- Joins a robot's turret to its waist reducer and ends the waist's travel.
- Datum: waist axis; z up from the fixed carrier's top face.
- Reducer output: Ø54, face at z 20, twelve M3 threads on Ø40, bore 19 for cables. A cable guide's rim, Ø30 × 1.5, lies on it and must be trapped.
- Turret: seat at z 26; M5 threads at (±14, ±58), their screws driven from below; Ø5 dowels at (0, ±58).
- A fixed buffer, Ø26 × 12 high, stands on the carrier at (0, −56) when the waist is at 0°. It must be met just beyond ±160° of travel.
- An earth screw, M3, at (−8, 32); a harness post, M3, at (0, 13).
- Peak torque 66 N m, or 1,180 N at the buffer; a runaway strikes harder.
- Room: a 150 mm circle.
- 30 a year.

Reducer, turret and stop all meet here, so the plate and its stop dog are one milled piece of 6061 with no joint to work loose.

The plate is 60 × 134 × 8 mm. A pilot 2 mm deep centres it on the output and leaves 6 mm under the M3 heads. At peak torque each of the twelve screws takes 66 / (0.020 × 12) = 275 N. A recess traps the guide's rim. Two pressed dowels fix the turret's angle.

The dog hangs down to 1 mm above the carrier. It is 10 mm wide, so it meets the buffer at 180° − asin(18 / 56) = 161°. At 14 mm wide it would touch at 159°, inside the range. Above the buffer its root widens to 16 mm. With 1,180 N acting 6.5 mm below that root, the 10 × 22 mm section sees about 21 MPa, which leaves a large reserve for impact.

The part in CadQuery (millimetres):

```python
"""Hub plate. Here z counts from the foot of the robot's base: the carrier's top face, the brief's zero, lies at z 155."""

import cadquery as cq

CLEAR = {2: 2.4, 2.5: 2.9, 3: 3.4, 4: 4.5, 5: 5.5, 6: 6.6, 8: 9, 10: 11}
SLIP = 0.03
TIGHT = 0.02
LEAD_IN = 0.5
GEAR_17 = dict(top=20, out=54, out_pcd=40, out_n=12, bore=19)
GEAR_PILOT = 2
GUIDE_RIM = 1.5
TIE_POST_Y = 13
BOND_THREAD = (3, 6)
BASE_H = 143
CARRIER_T = 12
WAIST_Z = BASE_H + CARRIER_T
WAIST_STOP_R = 56
WAIST_BUFFER = (26, 12)
WAIST_DOG, WAIST_DOG_ROOT_W, WAIST_DOG_GAP = (10, 22, 2), 16, 1  # its root passes over the buffer, and its tip over the carrier
HUB_PLATE, HUB_T, HUB_SCREWS = (60, 134, 20), 8, (14, 58)
HUB_Z = WAIST_Z + GEAR_17["top"] - GEAR_PILOT
BOND = (-8, 32)  # the link's earth screw


def oblong(w, h, r, z0, z1, y=0):
    """A block with rounded upright edges, from z0 up to z1."""
    return (
        cq.Workplane("XY", origin=(0, y, z0))
        .box(w, h, z1 - z0, centered=(True, True, False))
        .edges("|Z")
        .fillet(r)
    )


def guide_rim_d(g):
    return g["bore"] + 11


tip = WAIST_Z + WAIST_DOG_GAP
bottom = cq.Workplane("XY", origin=(0, 0, HUB_Z))
top = cq.Workplane("XY", origin=(0, 0, HUB_Z + HUB_T))

# A fitting bore with its lead-in.
plate = (
    oblong(*HUB_PLATE, HUB_Z, HUB_Z + HUB_T)
    .cut(bottom.circle((GEAR_17["out"] + SLIP) / 2).extrude(GEAR_PILOT))
    .faces("<Z")
    .edges("%CIRCLE")
    .edges(cq.selectors.RadiusNthSelector(-1))
    .chamfer(LEAD_IN)
    .cut(bottom.circle((guide_rim_d(GEAR_17) + 0.1) / 2).extrude(GEAR_PILOT + GUIDE_RIM))
)

plate = plate.union(
    oblong(WAIST_DOG_ROOT_W, *WAIST_DOG[1:], tip + WAIST_BUFFER[1], HUB_Z, WAIST_STOP_R)
).union(oblong(*WAIST_DOG, tip, HUB_Z, WAIST_STOP_R))

# A link's screw holes on a reducer's output, and the hollow through it.
plate = (
    plate.copyWorkplane(top)
    .polarArray(GEAR_17["out_pcd"] / 2, 0, 360, GEAR_17["out_n"])
    .hole(CLEAR[3])
    .pushPoints([(0, 0)])
    .hole(GEAR_17["bore"] + 0.2)
)

plate = (
    plate.copyWorkplane(top)
    .rarray(2 * HUB_SCREWS[0], 2 * HUB_SCREWS[1], 2, 2)
    .hole(CLEAR[5])
    .pushPoints([(0, -HUB_SCREWS[1]), (0, HUB_SCREWS[1])])
    .hole(5 - TIGHT)
    .pushPoints([BOND])
    .hole(BOND_THREAD[0])
    .pushPoints([(0, TIE_POST_Y)])
    .hole(3)
)

result = plate
```
